When someone winds a piano stool's seat too high, this piece stops it from coming off. It sits on the lower end of the lifting screw and meets the end of a fixed nut.

From the screw's shoulder downwards: a stub 17 mm across with two flats 13 apart, 5.5 mm long, tapped M8. The shoulder is 18 mm across. A clamp washer, 21 across and 4 thick, and an M8 x 20 bolt go on last.

The nut's end face runs from 25 to 30.8 mm across. Everything travels inside a 32 mm bore and is fitted through it.

A hard spin presses the piece on the nut with about 5 kN and drags it round with about 7 N m. None of that drag may reach the bolt, or it will work loose. 3,000 a year.

The drag has to go into the screw's flats, so this is a keyed disc: a 17.3 mm hole with flats 13.3 mm apart, 0.3 mm over the stub. A laser cuts that outline from S355 plate as easily as a round one, with no tooling.

At 30 mm across it passes the bore with 1 mm to spare all round and covers the nut's face from 25 mm outwards. That is 216 mm², so 5 kN presses with about 23 N/mm².

The thickness is 6 mm, half a millimetre more than the stub. The clamp washer therefore bears on this piece and holds it against the shoulder, instead of bottoming on the stub. Between the nut's ring and the clamp washer it bends at roughly 50 N/mm², far below yield.

The model, in OpenSCAD:

```openscad
// Stop washer.

$fn = 96;

stop_washer_d = 30;
stop_washer_t = 6;
key_d = 17;
key_flats = 13;
key_play = 0.3;

eps = 0.01;

module key_section(play = 0) {
    intersection() {
        circle(d = key_d + play);
        square([2 * key_d, key_flats + play], center = true);
    }
}

module key_hole() {
    translate([0, 0, -eps])
        linear_extrude(height = stop_washer_t + 2 * eps)
            key_section(key_play);
}

module washer() {
    difference() {
        cylinder(d = stop_washer_d, h = stop_washer_t);
        key_hole();
    }
}

washer();
```
